Loose wires lie in a well under a spinning rotor, in the dry pod of an underwater thruster. We want one removable piece that keeps them down, carries a leak probe and anchors the tube through which they leave.

Datum: pod axis, and the floor round the well as z = 0, up positive. The well is 25 mm across and 10.1 mm deep. A 6 mm pillar in its centre ends at z −2.4, with an M3 thread 5.3 mm deep. The rotor's underside is at z 2.6. The piece must come out upwards through the stator's 25.5 mm bore.

The tube lies along x at z −5.4. Its neck is centred at x −10.25 and 2.5 mm long, with flats 6.7 mm apart facing ±y. The piece must stop it sliding or turning, and take the drag of its O-ring when the pod is pulled off. The probe, 10 × 5 × 4 mm, is self-adhesive, and any water must reach it. Eight a year.

One sintered PA12 print does all three jobs, and a single countersunk M3 screw in the pillar releases it.

A disc 24.5 mm across and 1.8 mm thick roofs the well. It passes the stator's bore with 0.5 mm all round and stays 1.4 mm below the rotor. An 8 mm boss under it stands on the pillar. The probe sticks to the disc's underside, and two 1.5 mm holes let water down to it. Tweezers in the same holes lift the guard out.

A fork hangs from the disc into the tube's neck. It is 2 mm thick in a 2.5 mm neck, and its prongs stand 7 mm apart over the 6.7 mm flats, so the tube can neither slide out nor turn. The prongs' tips are bevelled to find the neck. Their outer edges follow the disc's circle, close to the well's wall, which backs them when the tube pulls.

The part in OpenSCAD (millimetres):

```openscad
/*
Lead guard. Roofs the can's well and carries the probe under it. Its fork stands in the lead tube's neck, backed by the well's wall, and takes the pull when a pod is drawn off.
The floor round the well, z = 0 in the brief, is at z = -79.6 here; x, y and the way up are the same.
*/

$fn = 96;
eps = 0.01;

THRUSTER_SQUARE = 200;
POD_X = THRUSTER_SQUARE / sqrt(2);
CLEAR_3 = 3.4;  // clearance hole for M3
SUNK_HEAD = 6.72;  // ISO 10642 M3
CAN_D = 44;
CAN_WELL_D = 25;
PILLAR_TOP = -82;
SHIELD_D = CAN_WELL_D - 0.5;  // 1 smaller than the stator's bore, through which it comes out
SHIELD_Z = -80.2;
SHIELD_T = 1.8;
SHIELD_BOSS_D = 8;
SHIELD_DRAIN_D = 1.5;  // water passes here to the probe, and tweezers lift the guard
SHIELD_DRAIN_Y = 10.5;
FORK_T = 2;
FORK_PLAY = 0.15;
FORK_END = -88.5;
FORK_LEAD = 0.6;
TUBE_BODY_L = 44;
TUBE_END_L = 14.5;
TUBE_L = TUBE_BODY_L + TUBE_END_L;
TUBE_X = POD_X - CAN_D / 2 - TUBE_BODY_L;
NECK_FLATS = 6.7;
NECK_Z = TUBE_L - 2.75;
FORK_X = TUBE_X + NECK_Z - POD_X;

gap = NECK_FLATS / 2 + FORK_PLAY;
top = SHIELD_Z + SHIELD_T;

module fork() {
    translate([FORK_X, 0, 0])
        rotate([90, 0, 90])
            linear_extrude(FORK_T, center = true)
                for (side = [0, 1])
                    mirror([side, 0])
                        polygon([
                            [gap, SHIELD_Z + eps],
                            [gap, FORK_END + FORK_LEAD],
                            [gap + FORK_LEAD, FORK_END],
                            [SHIELD_D / 2, FORK_END],
                            [SHIELD_D / 2, SHIELD_Z + eps]
                        ]);
}

module countersunk_hole() {
    translate([0, 0, PILLAR_TOP - eps])
        cylinder(d = CLEAR_3, h = top - PILLAR_TOP + 2 * eps);
    // 90 degree countersink
    translate([0, 0, top - SUNK_HEAD / 2])
        cylinder(r1 = 0, r2 = SUNK_HEAD / 2 + eps, h = SUNK_HEAD / 2 + eps);
}

difference() {
    union() {
        // roof and fork, both rounded to the well
        intersection() {
            union() {
                fork();
                translate([-SHIELD_D / 2 - 1, -SHIELD_D / 2 - 1, SHIELD_Z])
                    cube([SHIELD_D + 2, SHIELD_D + 2, SHIELD_T]);
            }
            translate([0, 0, FORK_END - 1])
                cylinder(d = SHIELD_D, h = top - FORK_END + 2);
        }
        translate([0, 0, PILLAR_TOP])
            cylinder(d = SHIELD_BOSS_D, h = SHIELD_Z - PILLAR_TOP + eps);
    }
    countersunk_hole();
    for (y = [-SHIELD_DRAIN_Y, SHIELD_DRAIN_Y])
        translate([0, y, SHIELD_Z - eps])
            cylinder(d = SHIELD_DRAIN_D, h = SHIELD_T + 2 * eps);
}
```
